- Pushes two rubber gasket strands down their guides toward a pressing roller.
- Turns on a fixed 8 mm axle between side plates 136 mm apart. Datum: the front plate's inner face.
- Flanged bronze bushes, 8 x 10 mm with 1 mm flanges, fit its ends.
- It passes through 25 mm holes in the guides.
- The strands run 53 and 83 mm from the datum; guides for other profiles set them elsewhere.
- A small backing roller supports each strand from below; its top is 18.7 mm from this roller's axis. The strand is 7.5 mm high and must be gripped without being crushed.
- A 3 mm round belt at 128 mm drives it from a 100 mm roller that runs at the profile's speed; the belt's pitch radius there is 48.5 mm.
- Strands must never be stretched; up to 2% ahead of the profile is allowed.
- Profile speed up to 0.7 m/s. 25 a year.

The grip sets the diameter. With a 12 mm radius, 18.7 - 12 = 6.7 mm remain for a 7.5 mm strand, a squeeze of 0.8 mm. The 24 mm roller also clears its 25 mm holes.

The belt must not run on the outside diameter: its pitch radius would be 13.5 mm there, and the surface would lag the profile by 14% and stretch the rubber. A round-bottomed groove brings the pitch radius to 11.5 mm, and 48.5 / 11.5 x 12 / 50 puts the strands 1% ahead.

I turn it from 6061, which at about 135 g asks little of a thin belt when the profile starts. The bore is 10 mm right through, reamed from both ends for the bushes. At 133.6 mm long, plus two flanges, it keeps 0.2 mm of float at each end. The surface is knurled where the strands run, and anodised against wear. The model leaves the knurl out: it runs from the front end to 120 mm, short of the belt's groove, to serve every setting of the guides. It is cut, not rolled up, and measures 24 mm over its crests; at 24.2 mm the strands would run 2.1% ahead, which is too much.

The model, in build123d:

```python
"""Strand roller. Turns with the pressure roller and pushes both strands down their channels; its knurl is not modelled.

z runs along the axle from the roller's front end, which lies 1.2 mm behind the front plate's inner face. YOKE_Y (that face) and BELT_Y count from the front of the machine's stand.
"""

from build123d import *

YOKE_Y = 82
YOKE = (129, 136, 25)
STRAND_ROLLER_D = 24
STRAND_AXLE = 8
STRAND_FLOAT = 0.2
STRAND_ROLLER_L = YOKE[1] - 2 - 2 * STRAND_FLOAT
BELT_D, BELT_GROOVE, BELT_Y, BELT_R = 3, 3.6, 210, (48.5, 11.5)  # pitch radii: the strands run 1% ahead of the bar, and go in unstretched
STRAND_Y = YOKE_Y + 1 + STRAND_FLOAT
LEAD_IN = 0.5


def turned(*profile, at=Location(), mode=Mode.ADD):
    """Revolves a half section, given as (radius, z), about the z of the place."""
    with BuildSketch(Plane(at) * Location(Plane.XZ)) as half:
        Polygon(*profile, align=None)
    revolve(half.sketch, Axis(Plane(at).origin, Plane(at).z_dir), mode=mode)


def sleeve(inner, outer, length, z=0, edge=LEAD_IN):
    """A turned ring or rod with lead-in chamfers at both ends."""
    a, b = inner / 2, outer / 2
    inside = [(a + edge, z + length), (a, z + length - edge), (a, z + edge), (a + edge, z)] if inner else [(0, z + length), (0, z)]
    turned((b - edge, z), (b, z + edge), (b, z + length - edge), (b - edge, z + length), *inside)


def belt_groove(pitch_r, z):
    """A round-bottomed groove about the z axis, in which the belt's middle lies on that radius."""
    with BuildSketch(Plane.XZ) as section:
        with Locations((pitch_r - BELT_D / 2, z)):
            SlotOverall(3 * BELT_GROOVE, BELT_GROOVE, align=(Align.MIN, Align.CENTER))
    revolve(section.sketch, Axis.Z, mode=Mode.SUBTRACT)


with BuildPart() as roller:
    sleeve(STRAND_AXLE + 2, STRAND_ROLLER_D, STRAND_ROLLER_L)
    belt_groove(BELT_R[1], BELT_Y - STRAND_Y)

result = roller.part
```
